- Turns a finger drive through 90° onto the knuckle. Make 1,000 a year.
- Datum: where the pinion's axis crosses the knuckle axis; distances run along the pinion's axis toward the motor.
- Mates with a bevel wheel of 12 teeth, module 1, 25° pressure angle, profile shift −0.1 mm; reduction 1.5:1.
- Front bush: bore 2.5 mm, from 2.3 to 4.15 mm. Rear bush: bore 5.5 mm, from 6.65 to 8 mm.
- Room between the bushes: 9.3 mm in diameter.
- Driven by a 3 mm hexagon socket from 8.1 to 11.5 mm. The socket floats and can't take side load.
- Torque 0.6 Nm rated, 1.07 Nm peak, 1.15 Nm when the finger is forced; both ways, in grease.

A ratio of 1.5 against 12 teeth gives 8. Since the socket can't steady the gear, teeth and shaft are one solid piece that runs in both bushes: a 2.47 mm pilot in front and a 5.47 mm journal behind. The gear forces end in the bushes.

The teeth fill the room to 9 mm across. A 6 mm collar behind them meets the rear bush and takes the axial push. The hexagon is 2.95 mm across flats, loose enough to float; at peak it sees about 220 MPa in torsion.

The blank is turned in 16MnCr5 so that pilot and journal share an axis, then the teeth are milled and the piece case-hardened. Backlash of 0.05 mm comes off this gear alone. Flank pressure is high for so small a pair, so its life at peak must be tested.

CAD program (CadQuery, mm):

```python
"""Bevel pinion. Cut on its own solid shaft, which runs in two bushes; the reducer only turns its hexagon."""

import cadquery as cq
from math import acos, asin, atan2, cos, hypot, pi, radians, sin, tan

MOTOR_FACE = 8
TANG, TANG_LENGTH, TANG_PLAY = 3, 3.4, 0.05  # the pinion's hexagon, which floats in the drive's socket
THROAT_TO = 6.65
PILOT_D = 2.5
PILOT_FROM = 2.4
BEVEL_MODULE, PINION_TEETH, WHEEL_TEETH, BEVEL_PRESSURE, BEVEL_SHIFT, BEVEL_BACKLASH = 1, 8, 12, 25, 0.1, 0.05
PINION_HEIGHTS = (1, -0.4, -1.05)
PINION_D, PINION_FRONT, PINION_BACK, PINION_COLLAR_D, PINION_HUB_D = 9, 4.2, 6.4, 6, 5.5
RUNNING_PLAY = 0.03


def turned(profile):
    """A piece revolved about z from its (r, z) profile."""
    corners = [(0, profile[0][1]), *profile, (0, profile[-1][1])]
    return cq.Workplane("XZ").polyline(corners).close().revolve(360, (0, 0, 0), (0, 1, 0))


TOOTH_SHIFT = 2 * BEVEL_SHIFT * tan(radians(BEVEL_PRESSURE))
PINION_GEAR = (PINION_TEETH, WHEEL_TEETH, pi / 2 - TOOTH_SHIFT + BEVEL_BACKLASH / BEVEL_MODULE, PINION_HEIGHTS)  # with the gap's width in modules


def cone_angle(teeth, mate, height):
    """Of the cone from the apex that lies height above the pitch circle."""
    return atan2(teeth, mate) + atan2(height, BEVEL_MODULE * hypot(teeth, mate) / 2)


def tip_cone(gear, front, outside):
    slope = tan(cone_angle(*gear[:2], gear[3][0]))
    return [(front * slope, front), (outside / 2, outside / 2 / slope)]


def gap_outline(gear, z):
    """Round root and spherical involute flanks of a tooth gap toward +x, where they cross the plane z from the apex."""
    teeth, mate, width, (tip, foot, root) = gear
    base = asin(sin(cone_angle(teeth, mate, 0)) * cos(radians(BEVEL_PRESSURE)))
    involute = lambda a: acos(cos(a) / cos(base)) / sin(base) - acos(tan(base) / tan(a))
    flank = []
    for k in range(7):
        cone = cone_angle(teeth, mate, foot + (tip + 0.05 - foot) * k / 6)
        turn = width / teeth + involute(cone) - involute(cone_angle(teeth, mate, 0))
        flank.append((z * tan(cone) * cos(turn), z * tan(cone) * sin(turn)))
    bottom, half = z * tan(cone_angle(teeth, mate, root)), flank[0][1]
    mirrored = [(x, -y) for x, y in flank]
    return (
        cq.Workplane("XY", origin=(0, 0, z))
        .moveTo(flank[-1][0] + z / 4, 0)
        .lineTo(*flank[-1])
        .spline(flank[-2::-1], includeCurrent=True)
        .lineTo(bottom + half, half)
        .threePointArc((bottom, 0), (bottom + half, -half))
        .lineTo(*mirrored[0])
        .spline(mirrored[1:], includeCurrent=True)
        .close()
        .val()
    )


def cut_tooth_gaps(body, gear):
    """Cuts gaps that taper to the apex; a tooth lies toward +x."""
    gap = cq.Workplane(obj=cq.Solid.makeLoft([gap_outline(gear, z) for z in (2, 7)], True))
    for k in range(gear[0]):
        body = body.cut(gap.rotate((0, 0, 0), (0, 0, 1), (180 + 360 * k) / gear[0]))
    return body


HUB_R = (PINION_HUB_D - RUNNING_PLAY) / 2
PILOT_R = (PILOT_D - RUNNING_PLAY) / 2
PINION_PILOT = [(PILOT_R - 0.25, PILOT_FROM), (PILOT_R, PILOT_FROM + 0.25), (PILOT_R, PINION_FRONT)]
PINION_RIM = [*tip_cone(PINION_GEAR, PINION_FRONT, PINION_D), (PINION_D / 2, PINION_BACK)]
PINION_HUB = [(PINION_COLLAR_D / 2, PINION_BACK), (PINION_COLLAR_D / 2, THROAT_TO - RUNNING_PLAY), (HUB_R, THROAT_TO - RUNNING_PLAY), (HUB_R, MOTOR_FACE - 0.1)]

tang = (
    cq.Workplane("XY", origin=(0, 0, THROAT_TO))
    .polygon(6, (TANG - TANG_PLAY) / cos(pi / 6))
    .extrude(MOTOR_FACE + TANG_LENGTH - THROAT_TO)
)

result = (
    cut_tooth_gaps(turned(PINION_RIM + PINION_HUB), PINION_GEAR)
    .union(turned(PINION_PILOT))
    .union(tang)
)
```
